- Clamps a plastic tap to the outlet of a carboy by hand, and stays on the tap when it is taken off.
- All distances run outward from the vessel's flat face.
- Outlet: male thread, 1-1/8 in, 12 per inch, from 4.7 to 22 mm. At 4.7 mm a 32.6 mm wide step can serve as a last stop. The tap seats on a shoulder at 23 mm.
- Tap inlet: a sleeve, 25.3 mm diameter, from 23 to 37.5 mm; behind it a 22 mm neck runs to the tap's barrel at about 48.5 mm. The nut must go on over the sleeve.
- Load: about 260 N pull on the back of the sleeve, at 1.5 N m.
- The tap must be free to turn for aiming until the nut is tight, and should be pushed off its O-ring as the nut is undone.
- Washed, but never autoclaved: the carboy is HDPE, and rated with its tap from -100 to 70 °C.
- Yearly need: 20,000.

The nut has to pass a 25.3 mm sleeve and then pull on its back, so its outer end is split into six fingers with square hooks. The fingers are 2.5 mm thick, between slits 1.6 mm wide and 15 mm long. Each hook overlaps the sleeve by 1.5 mm and clears the 22 mm neck by 0.15 mm. A lead-in lets them snap on.

PP springs without cracking at room temperature and bears 70 °C. Below about 0 °C it turns brittle, so a PP nut misses the cold end of the rating, -100 °C. The material must change to HDPE, like the carboy's. HDPE is softer, so its hooks have yet to be tried under the 260 N pull at 70 °C. Until the change, the nut must not be snapped on, turned or knocked while it is frozen. It is injection moulded on an unscrewing core, which also forms the hooks.

The thread is 12 mm long and starts 7 mm inside the open end. Tight, that end stands at 5.5 mm, so it lands on the outlet's step after 0.8 mm of overtightening, before the hooks can climb off. The other end stands at 42 mm. Undone by about 6.5 mm, it meets the barrel and starts to push the tap off. Forty-eight small ribs give the fingers grip.

The model, in CadQuery:

```python
"""Lock nut. Z runs outward from its open end, which stands 5.5 mm from the vessel's flat face when tight."""

import cadquery as cq

BOSS_THREAD = 28.58
PLAY = 0.15  # a side, between the fingers and the tap's sleeve
NUT_L = 36.5
NUT_GRIP = 19
NUT_R, NUT_RIBS, NUT_RIB_R, FINGER_R = 16.4, 48, 0.6, 15.3
FINGERS, SLIT_W, SLIT_L = 6, 1.6, 15
NUT_GUIDE, HOOK_Z, BARB = 7, 32, 1.5  # square hooks snap behind the inlet's sleeve, and keep the nut captive
SLEEVE_D = 25.3


def section(*corners):
    """Half section about Z, through corners (r, z) or (r, z, fillet radius)."""
    points = [corner[:2] for corner in corners]
    half = cq.Sketch().polygon(points + points[:1])
    for r, z, *radius in corners:
        if radius:
            half = half.reset().vertices(cq.selectors.NearestToPointSelector((r, z, 0))).fillet(radius[0])
    return half.reset()


thread, sleeve = BOSS_THREAD / 2, SLEEVE_D / 2
bore, hook = sleeve + PLAY, sleeve - BARB
nut = cq.Workplane("XZ").placeSketch(section(
    (thread + 0.5, 0), (NUT_R + 0.2, 0), (NUT_R, NUT_GRIP), (NUT_R - 0.1, NUT_GRIP + 2, 0.6), (FINGER_R + 0.15, NUT_GRIP + 2.5), (FINGER_R, NUT_L, 1),
    (bore, NUT_L), (hook, HOOK_Z + 1), (hook, HOOK_Z), (bore, HOOK_Z), (bore + 0.25, NUT_GRIP + 1), (thread, NUT_GRIP),
    (thread, NUT_GUIDE), (thread + 0.3, NUT_GUIDE - 0.5))).revolve(360, (0, 0, 0), (0, 1, 0))

rib = cq.Solid.makeCone(NUT_RIB_R + 0.15, NUT_RIB_R - 0.1, NUT_GRIP)
ribs = cq.Workplane("XY").polarArray(NUT_R - 0.1, 0, 360, NUT_RIBS).eachpoint(lambda loc: rib.moved(loc))
nut = nut.union(ribs)

# Slits part the collar into fingers that spring over the inlet's sleeve
root = NUT_L - SLIT_L
slit = (
    cq.Workplane("XZ")
    .polyline([(-SLIT_W / 2 + 0.2, root), (SLIT_W / 2 - 0.2, root), (SLIT_W / 2, NUT_L), (-SLIT_W / 2, NUT_L)])
    .close()
    .extrude(NUT_R, both=True)
)
for k in range(FINGERS // 2):
    nut = nut.cut(slit.rotate((0, 0, 0), (0, 0, 1), (k + 0.5) * 360 / FINGERS))

result = nut
```
